Each stator tooth of our motor is wound on its own. It needs an insulating former at both ends of its steel stack, to guide the wire and keep it off the sheet edges. That makes 24 a motor, 96,000 a year.

Datum: the stack's end face, with x as the radius from the motor axis. The tooth is 10.5 mm wide, and its slot runs from x = 38.2 to 51. Away from the tooth, the slot's inner end slopes 30° toward the axis, along the shoe, and its outer end 2° away from the axis, along the yoke; both are measured from a line square to x. The sheets have a hole 3.5 (radial) x 1.8 mm at x = 44.5 for locating. Film slot liners stand 3 mm proud of the stack along the tooth's flanks, shoe and yoke, and the wire must not bend over their edge.

The wire is 1.32 mm, 31 turns under winding tension. Its two ends leave at x = 48.8, 4.5 mm either side of the middle, toward a circuit board 15 mm above the stack. Stay between radius 36.1 and 53.3, and inside the tooth's 30° sector. The winding is class F, and is potted later.

Hot wire under tension and 96,000 pieces a year call for an injection moulding in a stiff, heat-proof plastic: PPS with 40 % glass. The mould parts at the face that lies on the stack.

A bridge as wide as the tooth carries the turns. It is 5.5 mm high: 3 mm to clear the liner, then a 2.5 mm radius, so the wire bends only beyond the film. Two hollows from below leave a 1.8 mm roof, and sides about as thick. The wall is not even: the web that carries the pin stays 3.6 mm thick, and the bridge's ends are 3 and 3.4 mm with their cheeks. These places set the cooling time, and may sink slightly.

Cheeks hold the coil at both ends of the slot. The inner one is 11 mm high. The outer one is 15 mm high, so the board can rest on it, and has two notches for the wire's ends. Both follow the slopes of the steel and back the liners. They have 0.6° of draft.

A flat pin, 3.2 x 1.5 mm and 4 mm long, locates the cap. It takes little of the tooth's width, and the winding does the holding.

The model, in CadQuery:

```python
"""End cap. z = 0 lies on the end of the stack."""

from math import radians, tan
import cadquery as cq

TOOTH_W = 10.5
SLOT_IN = 38.2
SLOT_OUT = 51
SHOE_SLOPE = 30
YOKE_SLOPE = 2
PEG_L = 4
CAP_PIN_AT = 44.5
CAP_HOLLOWS, CAP_HOLLOW, CAP_PIN = (41, 48), (3.4, 6.8, 3.7), (3.2, 1.5)  # the pin is flat, and takes little of the tooth's width
LINER_PROUD = 3
BRIDGE_R = 2.5
BRIDGE_H = LINER_PROUD + BRIDGE_R  # the wire turns only beyond the liner's end
WIRE_D = 1.32
TAIL_AT = (48.8, 4.5)
CHEEK_IN, CHEEK_OUT = (36.3, 15, 11), (53.1, 20, 15)  # radius of the back, width and height of an end cap's cheeks
CHEEK_DRAFT = 0.6

FLANK = TOOTH_W / 2


def cheek_block(x, slope, width, height, back):
    """A drafted block with the cheek's front and sides, reaching past its round back."""
    tip = x + (width / 2 - FLANK) * tan(radians(slope))
    return (
        cq.Workplane("XY")
        .polyline([(back, -width / 2), (tip, -width / 2), (x, -FLANK), (x, FLANK), (tip, width / 2), (back, width / 2)])
        .close()
        .extrude(height, taper=CHEEK_DRAFT)
    )


def back_cone(r, top_r, height):
    """The round that bounds a cheek's back."""
    return (
        cq.Workplane("XZ")
        .polyline([(0, 0), (-r, 0), (-top_r, height), (0, height)])
        .close()
        .revolve(360, (0, 0), (0, 1))
    )


def cheeks():
    """The walls between which the wire is laid. They are flush with shoe and yoke, and back the liners' ends."""
    back_r, width, height = CHEEK_IN
    inner = cheek_block(SLOT_IN, -SHOE_SLOPE, width, height, back_r - 6).cut(
        back_cone(back_r, back_r + height * tan(radians(CHEEK_DRAFT)), height)
    )
    back_r, width, height = CHEEK_OUT
    outer = cheek_block(SLOT_OUT, YOKE_SLOPE, width, height, back_r + 6).intersect(
        back_cone(back_r, back_r - height * tan(radians(CHEEK_DRAFT)), height)
    )
    return inner, outer


def bridge():
    """As wide as the tooth; the wire turns over it."""
    return (
        cq.Workplane("YZ", origin=(SLOT_IN - 0.5, 0, 0))
        .rect(TOOTH_W, BRIDGE_H, centered=(True, False))
        .extrude(SLOT_OUT - SLOT_IN + 1)
        .edges("|X and >Z")
        .fillet(BRIDGE_R)
    )


inner, outer = cheeks()

# notches for the wire's ends
notches = (
    cq.Workplane("XY", origin=(0, 0, CHEEK_OUT[2]))
    .pushPoints([(SLOT_OUT + 1, side * TAIL_AT[1]) for side in (-1, 1)])
    .rect(4, WIRE_D + 0.6)
    .extrude(-3, taper=3)
)

# cored to thin the roof and sides
hollows = (
    cq.Workplane("XY")
    .placeSketch(
        cq.Sketch().push([(x, 0) for x in CAP_HOLLOWS]).rect(*CAP_HOLLOW[:2]).reset().vertices().fillet(1)
    )
    .extrude(CAP_HOLLOW[2], taper=2)
)

pin = (
    cq.Workplane("XY", origin=(CAP_PIN_AT, 0, 0))
    .placeSketch(cq.Sketch().rect(*CAP_PIN).vertices().fillet(0.4))
    .extrude(-PEG_L, taper=1)
    .faces("<Z")
    .chamfer(0.3)
)

result = bridge().union(inner).union(outer).cut(notches).cut(hollows).union(pin)
```
